We need a carrier for a hollow pinion shaft in a robot's wrist, so that shaft and bearings can be built on the bench and slid in as one. It goes into a cast neck from behind. Datum: the floor of a recess in the neck, Ø84 and 4.5 mm deep. From there a Ø60 bore runs 98.5 mm forward, then opens to a rough Ø63. Four M4 threads lie on Ø71 in the recess floor. Another part closes the recess flush, so nothing may stand out.

The shaft is Ø40 and runs in two sealed 6808 bearings (40 x 52 x 7), at 13.5 to 20.5 and 119.5 to 126.5 mm forward. A gear at its front end pushes sideways with about 600 N. 1,500 a year, please.

Both bearings must line up with each other and with the neck, so I want the two seats and the outside ground in one holding. That suggests a plain sleeve, turned from hollow C45 bar and blackened.

The body is Ø59.98 for the neck's bore. Ahead of that bore it drops to Ø58 and reaches 28 mm on into the rough part, to carry the front bearing close to the gear. The wall round that bearing is 3 mm, and 6 mm along the middle, where the Ø48 bore clears the shaft by 4 mm all round.

The two seats are 0.01 mm tight, and each ends at a shoulder that faces outward. The shoulders are 99 mm apart and hold the bearings from inside. Behind the rear seat the bore opens to 53.2, so that bearing enters freely before it is pressed home. Left square, the mouth of that seat, a step of 0.6 mm, and the front edge of the Ø59.98 body, a step of 1 mm, could catch on the way in, so both have a 0.5 mm chamfer.

The flange is Ø83 and 4 thick, half a millimetre less than the recess, with countersunk holes for the M4 screws.

CAD program (build123d, mm):

```python
"""Bearing housing. z runs forward, and the floor of the neck's recess lies at z = -160.5."""

import math
from collections import namedtuple
from build123d import *

MIDDLE = [(0, 0)]
Seat = namedtuple("Seat", "d top floor at cored fit", defaults=(MIDDLE, 0, False))  # round recess; a fit has a lead-in
Pad = namedtuple("Pad", "w h top floor at r", defaults=(MIDDLE, 11))  # flat or pocket with round corners
Tapped = namedtuple("Tapped", "d top floor at pitch", defaults=(MIDDLE, None))
Countersunk = namedtuple("Countersunk", "d top floor at head")
Groove = namedtuple("Groove", "inner outer top floor at", defaults=(MIDDLE,))  # undercut ring; inner 0: in a bore
Spigot = namedtuple("Spigot", "inner outer top floor at", defaults=(MIDDLE,))  # the ring cut away round a pilot, which has a lead-in
Round = namedtuple("Round", "start outside inside grooves", defaults=((), ()))  # turned about z: (diameter, up to z) for each step
PITCH = {3: 0.5, 4: 0.7, 5: 0.8, 6: 1, 8: 1.25, 10: 1.5, 12: 1.75, 16: 2, 20: 2.5}
SUNK_HEAD = 9  # ISO 10642 M4
LEAD_IN = 0.5
PLAY = 0.04
SNUG = 0.01  # interference of the bearing seats (N7)
LEAST_BORE = 11.7  # smaller holes in turned pieces are only drilled
PRESSURE_ANGLE = 20


def polar(r, angle, at=(0, 0)):
    return at[0] + r * math.cos(math.radians(angle)), at[1] + r * math.sin(math.radians(angle))


def circle_of(count, d, start=0, at=(0, 0)):
    return [polar(d / 2, start + 360 * k / count, at) for k in range(count)]


NECK_CORE = 54
HOUSING_SEAT, HOUSING_FLANGE, HOUSING_SCREWS = Seat(60, -160.5, -62, cored=NECK_CORE, fit=True), (83, -164.5), circle_of(4, 71, 45)
STEM_BEARINGS = (34, 140)
BEARING_HOUSING = Round(HOUSING_FLANGE[1], ((HOUSING_FLANGE[0], HOUSING_SEAT.top), (HOUSING_SEAT.d - PLAY / 2, HOUSING_SEAT.floor), (58, -STEM_BEARINGS[0])),
                        ((53.2, -149), (52 - SNUG, -STEM_BEARINGS[1]), (48, -STEM_BEARINGS[0] - 7), (52 - SNUG, -STEM_BEARINGS[0])))
HOUSING_CUTS = {"-Z": [Countersunk(4.5, HOUSING_FLANGE[1], HOUSING_SEAT.top, HOUSING_SCREWS, SUNK_HEAD)]}


def spot(side, at, level):
    """The point at that level of a side's axis."""
    k = "XYZ".index(side[-1])
    return Vector(*at[:k], level, *at[k:])


def way(side):
    return spot(side, (0, 0), -1 if side[0] == "-" else 1)


def facing(side, level=0, at=(0, 0)):
    """A place whose z axis points to that side."""
    return Location(Plane(spot(side, at, level), x_dir=(0, 1, 0) if side[1] == "X" else (1, 0, 0), z_dir=way(side)))


def across(axis, level=0):
    return {"X": Plane.YZ.offset(level), "Y": Plane.XZ.offset(-level), "Z": Plane.XY.offset(level)}[axis]


def outline(points, plane=Plane.XY):
    """A polygon; a third number rounds that corner."""
    with BuildSketch(plane) as sketch:
        Polygon(*[p[:2] for p in points], align=None)
        for p in points:
            if len(p) > 2:
                fillet(sketch.vertices().sort_by_distance((*p[:2], 0))[0], p[2])
    return sketch.sketch


def discs(d, at=MIDDLE, plane=Plane.XY, bore=0):
    with BuildSketch(plane) as sketch:
        with Locations(*at):
            Circle(d / 2)
            if bore:
                Circle(bore / 2, mode=Mode.SUBTRACT)
    return sketch.sketch


def panels(w, h, r=0, at=MIDDLE, plane=Plane.XY):
    with BuildSketch(plane) as sketch:
        with Locations(*at):
            if 2 * r == min(w, h):
                SlotOverall(max(w, h), 2 * r, rotation=90 * (h > w))
            elif r:
                RectangleRounded(w, h, r)
            else:
                Rectangle(w, h)
    return sketch.sketch


def pitch_of(thread):
    return thread.pitch or PITCH[thread.d]


def edge_ring(r, size):
    """What a chamfer takes off the end of a pilot."""
    with BuildPart() as part:
        revolve(outline([(r - size, 0), (r + size, 0), (r + size, -2 * size)], Plane.XZ), Axis.Z)
    return part.part


def machine(cuts):
    """Cuts a table of features into the part that is being built."""
    for side, features in cuts.items():
        down = -way(side)
        for f in features:
            mouth, depth = across(side[1], f.top), abs(f.top - f.floor)
            if isinstance(f, Pad):
                shape = panels(f.w, f.h, f.r, f.at, mouth)
            elif isinstance(f, (Groove, Spigot)):
                shape = discs(f.outer, f.at, mouth, f.inner)
            else:
                shape = discs(f.d, f.at, mouth)
            extrude(shape, depth, dir=down, mode=Mode.SUBTRACT)
            if isinstance(f, Tapped):
                extrude(discs(f.d - pitch_of(f), f.at, mouth), depth + 2 * pitch_of(f), dir=down, mode=Mode.SUBTRACT)
            if isinstance(f, Countersunk) or isinstance(f, Seat) and f.fit:
                edge = LEAD_IN if isinstance(f, Seat) else (f.head - f.d) / 2
                with Locations(*[facing(side, f.top, at) for at in f.at]):
                    Cone(f.d / 2 - LEAD_IN, f.d / 2 + edge, edge + LEAD_IN, align=(Align.CENTER, Align.CENTER, Align.MAX), mode=Mode.SUBTRACT)
            if isinstance(f, Spigot):
                with Locations(*[facing(side, f.top, at) for at in f.at]):
                    add(edge_ring(f.inner / 2, 2 * LEAD_IN), mode=Mode.SUBTRACT)


def contour(start, steps, sign, through=True):
    """(radius, z) along the steps of a turned piece, with a lead-in on each edge that stands out by over 0.5 mm; sign: 1 outside, -1 in a bore."""
    points, z = [], start
    for k, (d, end) in enumerate(steps):
        before = sign * (d - steps[k - 1][0]) / 2 if k else 9
        after = sign * (d - steps[k + 1][0]) / 2 if k + 1 < len(steps) else 9 * through
        r, edge = d / 2, d / 2 - sign * LEAD_IN
        drilled = sign < 0 and d < LEAST_BORE
        points += [(edge, z), (r, z + LEAD_IN)] if before > LEAD_IN and not drilled else [(r, z)]
        points += [(r, end - LEAD_IN), (edge, end)] if after > LEAD_IN and not drilled else [(r, end)]
        z = end
    return points


def half_section(piece):
    end = piece.outside[-1][1]
    through = bool(piece.inside) and piece.inside[-1][1] == end
    bore = contour(piece.start, piece.inside, -1, through)
    axis = [] if through else [(0, end), (0, piece.inside[-1][1] if piece.inside else piece.start)]
    return outline(contour(piece.start, piece.outside, 1) + axis + bore[::-1], Plane.XZ)


def flank(gear, steps):
    """(radius, half the tooth's angle) up an involute flank, from root to tip."""
    module, pitch_r, alpha = gear.module, gear.module * gear.count / 2, math.radians(PRESSURE_ANGLE)
    base, root, tip = pitch_r * math.cos(alpha), pitch_r - 1.25 * module, pitch_r + module
    points = []
    for k in range(steps + 1):
        r = root + (tip - root) * k / steps
        roll = math.acos(min(base / r, 1))
        points.append((r, math.degrees((math.pi * module / 2 - gear.backlash) / (2 * pitch_r) + math.tan(alpha) - alpha - math.tan(roll) + roll)))
    return points


def tooth_gaps(teeth):
    """The gaps of a spur gear with a tooth on +x."""
    side = [polar(r, 180 / teeth.count - half) for r, half in flank(teeth, 6)]
    other, out = [(x, -y) for x, y in side], side[-1][0] + teeth.module / 2
    with BuildSketch() as gap:
        with BuildLine():
            Spline(*side)
            Polyline(side[-1], (out, side[-1][1] + 0.3 * teeth.module), (out, other[-1][1] - 0.3 * teeth.module), other[-1])
            Spline(*other)
            Line(other[0], side[0])
        make_face()
    with BuildSketch(across("Z", teeth.start)) as sketch:
        with PolarLocations(0, teeth.count, 180 / teeth.count):
            add(gap.sketch)
    return sketch.sketch


piece = BEARING_HOUSING
cuts = HOUSING_CUTS
splines = ()

with BuildPart() as part:
    revolve(half_section(piece), Axis.Z)
    machine({"+Z": piece.grooves})
    machine(cuts or {})
    for teeth in splines:
        extrude(tooth_gaps(teeth), teeth.end - teeth.start, mode=Mode.SUBTRACT)

result = part.part
```
